This is the top surface of a survey drone's left outer wing, 50 a year, under a mean air load of about 860 N/m² at 3.8 g, in sun, light rain and -10 to +40 °C. Measured outboard from the root and forward from the straight trailing edge, the panel is 1,313 mm long with a chord from 372 to 222 mm, 13% thick with 2% camber; it meets a lower skin at the chord plane, ribs at 2, 58, 213, 367, 575, 793, 965 and 1,155, two spars, a 6 mm carbon tube inside the leading edge on which both skins are bonded, and a winglet that laps 10 mm inside the tip. It must give access to a lock screw with a 7 mm head at (10, 108), clear an aileron bay from 369 to 791 whose hinge lies 88 forward, and open 72 x 44 at (1,052, 153) under an antenna hatch held by four 2.2 mm screws on 87 x 57, which bite in a 6.5 mm PA12 frame bonded inside the skin.

A large, shallow shell at fifty a year suits vacuum forming: one plug, no closed mould. I use ASA because it stands sun and rain, formed to 1 mm. Spars and ribs carry the bending; the skin takes the air load to them and stiffens the panel in twist.

The shell ends at the chord plane, where the section is widest, so it lifts straight off the plug. Its rim stops 0.08 mm short of that plane to leave room for glue against the lower skin.

The openings are routed after forming, with 3.5 mm corners that a cutter leaves by itself. The aileron bay is cut back to 92 mm from the trailing edge, which leaves the skin's edge 4 mm ahead of the hinge, and it runs right out through the trailing edge. An 8 mm hole passes the lock screw's head. The hatch gets its 72 x 44 window and four 3 mm clearance holes; the screws bite in something thicker beneath, since 1 mm of plastic would not hold a thread.

CAD program (CadQuery, mm):

```python
"""Left upper skin.

x = 0 is the aircraft's centreline: the panel's root lies at x = -525, its tip at x = -1838.
y runs forward from the trailing edge, z up from the chord plane.
"""

from math import sqrt
import cadquery as cq

BOOM_X = 500
SKIN = 1
PLY = 4
RIM = 0.08
TE_R = 1.5  # trailing edges are rounded
TRIM_R = 3.5  # corners of routed openings
SADDLE_HALF = 25
PANEL_ROOT, PANEL_TIP = BOOM_X + SADDLE_HALF, 1838
WING_FOIL = (0.13, 0.02)  # NACA 2413
BOOM_CHORD, TIP_CHORD = 372, 222
OUTER_RIBS = (PANEL_ROOT + 2, PANEL_ROOT + 58, 738, 892, 1100, 1318, 1490, 1680)
PIN_AT = (108, 6)
LOCK_X = 35
HATCH_AT = (1577, 153)
HATCH_SCREWS = (87, 57)
HATCH_OPENING = (72, 44)
AILERON_HINGE = 88
AILERON_GAP = 1.5  # at each end, for scatter and warmth
AILERON_X = (OUTER_RIBS[3] + PLY / 2 + AILERON_GAP, OUTER_RIBS[5] - PLY / 2 - AILERON_GAP)
SHROUD = 4  # the fixed skins end so far ahead of a hinge


def steps(a, b, n):
    return [a + (b - a) * k / n for k in range(n + 1)]


def foil_point(foil, chord, s, inset=0):
    """(y, height) on a NACA four-digit section, s from 0 at the nose to 1 at the tail, moved inward by inset."""
    def plain(s):
        u = s * s
        thick = 5 * foil[0] * (0.2969 * s - 0.126 * u - 0.3516 * u ** 2 + 0.2843 * u ** 3 - 0.1036 * u ** 4)
        camber = foil[1] * ((0.8 * u - u * u) / 0.16 if u < 0.4 else (0.2 + 0.8 * u - u * u) / 0.36)
        return cq.Vector(chord - u * (chord - TE_R), chord * (thick + camber) + TE_R * u, 0)
    way = (plain(s + 1e-4) - plain(s - 1e-4)).normalized()
    return plain(s).x - inset * way.y, plain(s).y + inset * way.x


def foil_run(chord, inset):
    """The upper side of the panel's section, from nose to shoulder."""
    points = [foil_point(WING_FOIL, chord, s, inset) for s in steps(0, 1, 16)[1:-1]]
    return [(chord - inset, 0), *points, (TE_R, TE_R - inset)]


def section(x, chord):
    """The skin's closed section at x."""
    outer = foil_run(chord, 0)
    inner = foil_run(chord, SKIN)[::-1]
    r = TE_R - SKIN
    return (
        cq.Workplane("YZ", origin=(x, 0, 0))
        .moveTo(*outer[0])
        .spline(outer[1:], includeCurrent=True, parameters=steps(0, 1, len(outer) - 1))
        .threePointArc((TE_R - TE_R / sqrt(2), TE_R / sqrt(2)), (0, 0))
        .lineTo(SKIN, 0)
        .threePointArc((TE_R - r / sqrt(2), r / sqrt(2)), inner[0])
        .spline(inner[1:], includeCurrent=True, parameters=steps(0, 1, len(inner) - 1))
        .close()
        .val()
    )


def opening(w, h, at):
    """A cutter for a rounded rectangle in plan."""
    return cq.Workplane("XY").center(*at).rect(w, h).extrude(200, both=True).edges("|Z").fillet(TRIM_R)


def hole(d, at):
    return cq.Workplane("XY").center(*at).circle(d / 2).extrude(200, both=True)


# A formed half shell; its rim stops just short of the parting plane.
skin = cq.Workplane(
    obj=cq.Solid.makeLoft([section(-PANEL_ROOT, BOOM_CHORD), section(-PANEL_TIP, TIP_CHORD)], True)
)
below = (
    cq.Workplane("XY", origin=(-PANEL_TIP - 10, -10, RIM))
    .rect(PANEL_TIP - PANEL_ROOT + 20, BOOM_CHORD + 20, centered=False)
    .extrude(-20)
)
skin = skin.cut(below)

# What is routed out of the shell, in plan.
hatch_at = (-HATCH_AT[0], HATCH_AT[1])
hatch_screws = (
    cq.Workplane("XY")
    .center(*hatch_at)
    .rarray(*HATCH_SCREWS, 2, 2)
    .circle(3 / 2)
    .extrude(200, both=True)
)
aileron_bay = opening(
    AILERON_X[1] - AILERON_X[0] + 2 * AILERON_GAP,
    AILERON_HINGE + SHROUD + 12,
    (-sum(AILERON_X) / 2, (AILERON_HINGE + SHROUD - 12) / 2),
)

result = (
    skin
    .cut(hole(8, (-BOOM_X - LOCK_X, PIN_AT[0])))
    .cut(opening(*HATCH_OPENING, hatch_at))
    .cut(hatch_screws)
    .cut(aileron_bay)
)
```
